On top of a robotic mower a round red stop button sits in a well. This piece covers the well, keeps the button in, and leads a hand to it. Heights are from the middle of the well's floor.

The well is 75 mm across. The button's cap is 44 mm across, and its domed top is 32 mm up. Its flange, 55 mm across, has its top at 14 mm when released, and a spring pushes it up with 5 N. The flange has three 7.8 mm notches on a radius of 29 mm, at 60, 180 and 300 degrees from the tail. Through them, 3.5 mm screws come up from holes in the floor.

Rain studs lie 75 mm ahead of the button's axis, and the display's seat begins 64 mm behind it. The mower pushes under low branches, in full sun. Plan on 6,000 a year.

Sunlight decides the material: ASA keeps its black, and moulding gives the curved skin, 2.5 mm thick, with its bosses.

Three bosses pass through the flange's notches and stand on the well's floor, so the screws from below pull on solid columns and no screw shows. They also keep the button from turning.

Six short ribs reach down to the flange at 14 mm and are the button's upper stop. Six narrow contacts are easier to get level than a full ring. The opening leaves about 0.4 mm round the cap.

Round the button the top is dished, with sides flared at 25 degrees, so a palm reaches the cap from any side. The front rises to about 41 mm, some 9 mm above the button's middle, and a low branch slides over it before it meets the button. The lower edge follows the shell's curve with a 0.3 mm gap, and the whole piece covers about 114 x 92 mm.

CAD program (FreeCAD, mm):

```python
"""Stop surround. The origin is on the ground under the mower's rear axle, and the nose points to -x; the middle of the well's floor is at (23, 0, 211)."""

import math
import FreeCAD as App
import Part
from FreeCAD import Vector

SHELL_LINES = [
    ((-345, 20), (-334, 98, 20), (-315, 117, 20), (-314, 122, 20), (-306, 130, 20), 1),
    ((-344, 56), (-333, 97, 55), (-312, 117, 55), (-311, 122, 55), (-301, 136, 20), 1),
    ((-341.5, 96), (-330, 96, 92), (-310, 117, 90), (-309, 122, 89), (-295, 141, 20), 1),
    ((-336, 128), (-324, 96, 123), (-301, 123, 117), (-300, 128, 114), (-289, 146, 20), 1),
    ((-328, 150), (-316, 98, 144), (-293, 129, 135), (-293, 134, 131), (-282, 151, 20), 2),
    ((-313, 165), (-303, 101, 157), (-282, 136, 144), (-283, 142, 140), (-274, 157, 20), 2),
    ((-283, 177), (-273, 107, 171), (-258, 148, 148), (-261, 155, 143), (-257, 168, 20), 1),
    ((-234, 195), (-226, 117, 191), (-217, 164, 152), (-221, 176, 147), (-220, 185, 20), -2),
    ((-180, 212), (-176, 126, 208), (-170, 175, 156), (-174, 194, 153), (-174, 201, 20), -3),
    ((-120, 224), (-118, 137, 221), (-115, 180, 159), (-120, 207, 157), (-120, 214, 20), -3),
    ((-60, 233), (-60, 145, 230), (-60, 181, 161), (-62, 207, 157), (-62, 214, 20), -2),
    ((0, 238), (0, 152, 236), (-5, 182, 158), (-8, 207, 152), (-10, 213, 30), -1),
    ((55, 232), (46, 154, 229), (35, 181, 152), (30, 206, 144), (28, 211, 50), -1),
    ((103, 210), (88, 152, 204), (68, 178, 142), (60, 202, 134), (52, 206, 70), 0),
    ((145, 180), (125, 147, 174), (90, 173, 130), (78, 196, 124), (66, 200, 85), 1),  # tail
    ((166, 145), (146, 143, 142), (102, 169, 119), (88, 190, 116), (74, 195, 98), 1),
    ((169, 108), (149, 141, 108), (106, 167, 108), (93, 186, 108), (80, 191, 108), 1),
]
CREASE_STEP = (3.2, 3.6)  # out and down from the bonnet to the flank
SURROUND_PLAN = (-28, 25, 85, 46)  # front, widest place, rear, half width
SURROUND_TOP = [(-40, 254, 3), (25, 242.5, 3), (95, 219, 3)]  # x, z and the fall to y = 60
STOP_X, DISH_R, DISH_Z, DISH_TILT, DISH_FLARE, SMALL_WALL = 23, 34, 235, 8, 25, 2.5
BUTTON_D = 44
BUTTON_FLANGE_Z = 223
BUTTON_WALL = 2
WELL_R, WELL_Z, SURROUND_BOSS_R = 38, 211, 29
SURROUND_SCREWS = [(STOP_X + SURROUND_BOSS_R * math.cos(a), SURROUND_BOSS_R * math.sin(a)) for a in map(math.radians, (60, 180, 300))]


def slope(degrees):
    return math.tan(math.radians(degrees))


def flip(v):
    return Vector(v.x, -v.y, v.z)


def bezier(poles):
    curve = Part.BezierCurve()
    curve.setPoles(list(poles))
    return curve.toShape()


def loft(sections):
    """A smooth solid through the sections."""
    return Part.makeLoft(sections, True, False, False, 8)


def cone(at, d, height, draft=1.0):
    """A boss or pin on the point at, d across there, which narrows by its draft."""
    return Part.makeCone(d / 2, d / 2 - height * slope(draft), height, Vector(*at))


def faired(rows, t):
    """The row at t on a cubic B-spline that has the rows as its control points."""
    rows = [[2 * a - b for a, b in zip(*rows[:2])], *rows, [2 * b - a for a, b in zip(*rows[-2:])]]
    k = min(max(int(t), 0), len(rows) - 4)
    u = t - k
    weights = ((1 - u) ** 3, 3 * u**3 - 6 * u**2 + 4, -3 * u**3 + 3 * u**2 + 3 * u + 1, u**3)
    return [sum(w * v for w, v in zip(weights, column)) / 6 for column in zip(*rows[k : k + 4])]


def shell_guides(t):
    """Guide points of half a section: bonnet, crease, foot of the step, flank, valley, shoulder, hem."""
    def lines(u):
        r = faired([[c[0], 0, c[1], *e, *v, *s, *h, bulge] for c, e, v, s, h, bulge in SHELL_LINES], u)
        return [Vector(*r[k : k + 3]) for k in range(0, 15, 3)] + [r[15]]

    crown, crease, valley, shoulder, hem, bulge = lines(t)
    run = [b - a for a, b in zip(lines(t - 0.05), lines(t + 0.05))]
    bonnet = crease + (crown - crease) * (1 / 0.75)
    bonnet = Vector(bonnet.x, 0.55 * crease.y, bonnet.z)
    out = (crease - bonnet).normalize()
    foot = crease + out * CREASE_STEP[0] - run[1].cross(out).normalize() * CREASE_STEP[1]
    flank = (foot + valley) * 0.5 + (run[1] + run[2]).cross(valley - foot).normalize() * (2 * bulge)
    return [bonnet, crease, foot, flank, valley, shoulder, hem]


def shell_section(t, offset):
    """A whole section of the shell, offset outward from its face, with a blend in the valley."""
    guides = shell_guides(t)
    runs = [b - a for a, b in zip(shell_guides(t - 0.05), shell_guides(t + 0.05))]
    legs = [Vector(0, 1, 0), *(b - a for a, b in zip(guides, guides[1:])), guides[-1] - guides[-2]]
    moved = []
    for point, run, before, after in zip(guides, runs, legs, legs[1:]):
        n, m = run.cross(before).normalize(), run.cross(after).normalize()
        point = point + (n + m) * (offset / (1 + n.dot(m)))
        moved.append(Vector(point.x, point.y, guides[0].z) if t in (0, len(SHELL_LINES) - 1) else point)
    bonnet, crease, foot, flank, valley, shoulder, hem = moved
    part = lambda a, b, share: a + (b - a) * share
    tail, shelf = part(valley, flank, 0.12), part(valley, shoulder, 0.2)
    half = [(crease, foot), (foot, flank, tail), (tail, valley, shelf), (shelf, shoulder), (shoulder, hem)]
    curves = [(flip(crease), flip(bonnet), bonnet, crease), *half, (hem, flip(hem)), *([flip(p) for p in c[::-1]] for c in half[::-1])]
    return Part.Wire([bezier(c) for c in curves])


def hull(offset=0.0):
    """Bonnet, flanks and sponsons as one solid; a negative offset gives the room inside."""
    return loft([shell_section(k / 2, offset) for k in range(2 * len(SHELL_LINES) - 1)])


def panel(x0, x1, y0, y1, z):
    return Part.makePolygon([Vector(x0, y0, z), Vector(x1, y0, z), Vector(x1, y1, z), Vector(x0, y1, z), Vector(x0, y0, z)])


def surround_body(inset):
    """The stop button's surround, solid, made smaller by inset."""
    front, widest, rear, half = SURROUND_PLAN

    def outline(z):
        d = inset + (z - 234) * slope(4)
        f, r, h = front + d, rear - d, half - d
        quarter = [
            [Vector(f, 0, z), Vector(f, 0.55 * h, z), Vector(widest - 0.56 * (widest - f), h, z), Vector(widest, h, z)],
            [Vector(widest, h, z), Vector(widest + 20, h, z), Vector(r - 25, h - 1, z), Vector(r - 9, h - 3, z)],
            [Vector(r - 9, h - 3, z), Vector(r, h - 4.1, z), Vector(r, h - 12, z)],
        ]
        back = Part.makeLine(Vector(r, h - 12, z), Vector(r, 12 - h, z))
        other = [[flip(p) for p in c[::-1]] for c in quarter[::-1]]
        return Part.Wire([*(bezier(c) for c in quarter), back, *(bezier(c) for c in other)])

    def camber(x, z, fall):
        corners = [Vector(x, 60, z - fall), Vector(x, 60, 190), Vector(x, -60, 190), Vector(x, -60, z - fall)]
        arc = Part.Arc(corners[-1], Vector(x, 0, z), corners[0]).toShape()
        return Part.Wire([arc, *(Part.makeLine(a, b) for a, b in zip(corners, corners[1:]))])

    sides = Part.makeLoft([outline(200), outline(262)], True, True)
    return sides.common(loft([camber(x, z - inset * 1.05, fall) for x, z, fall in SURROUND_TOP]))


def dish(grow):
    flare = cone((STOP_X, 0, DISH_Z - 15), 2 * (DISH_R + 1.1 * grow - 15 * slope(DISH_FLARE)), 40, -DISH_FLARE)
    below = Part.makeBox(200, 200, 100, Vector(-100, -100, -100))
    below.Placement = App.Placement(Vector(STOP_X, 0, DISH_Z - grow), App.Rotation(Vector(0, 1, 0), DISH_TILT))
    return flare.cut(below)


def surround_form():
    form = surround_body(0).cut(dish(0))
    top = next(f for f in form.Faces if len(f.Wires) == 2)
    return form.makeFillet(2.6, top.Edges)


def surround_bosses():
    """The screw bosses with their pilot holes."""
    return [cone((x, y, WELL_Z), 6.8, 35, -0.7).cut(cone((x, y, WELL_Z), 2.8, 30, 0.5)) for x, y in SURROUND_SCREWS]


def surround_room():
    room = surround_body(SMALL_WALL).cut(dish(SMALL_WALL))
    for boss in surround_bosses():
        room = room.cut(boss)
    x0, x1, z0, z1 = BUTTON_D / 2 + 0.9, SURROUND_BOSS_R - 2, BUTTON_FLANGE_Z + BUTTON_WALL, 246
    g = (z1 - z0) * slope(0.6)
    rib = Part.makeLoft([panel(x0, x1, -0.9, 0.9, z0), panel(x0 - g, x1 + g, -0.9 - g, 0.9 + g, z1)], True, True)
    for a in range(0, 360, 60):  # the button's upper stops
        room = room.cut(rib.rotated(Vector(0, 0, 0), Vector(0, 0, 1), a).translated(Vector(STOP_X, 0, 0)))
    return room.fuse(cone((STOP_X, 0, BUTTON_FLANGE_Z + 3), BUTTON_D + 1, 20, 0.6))


def under_surround():
    """The shell that the surround's edge follows, less the well."""
    return hull(0.3).cut(Part.makeCylinder(WELL_R + 0.5, 50, Vector(STOP_X, 0, WELL_Z - 1)))


surround = surround_form().cut(surround_room()).cut(under_surround())

result = surround
Part.show(result)
```
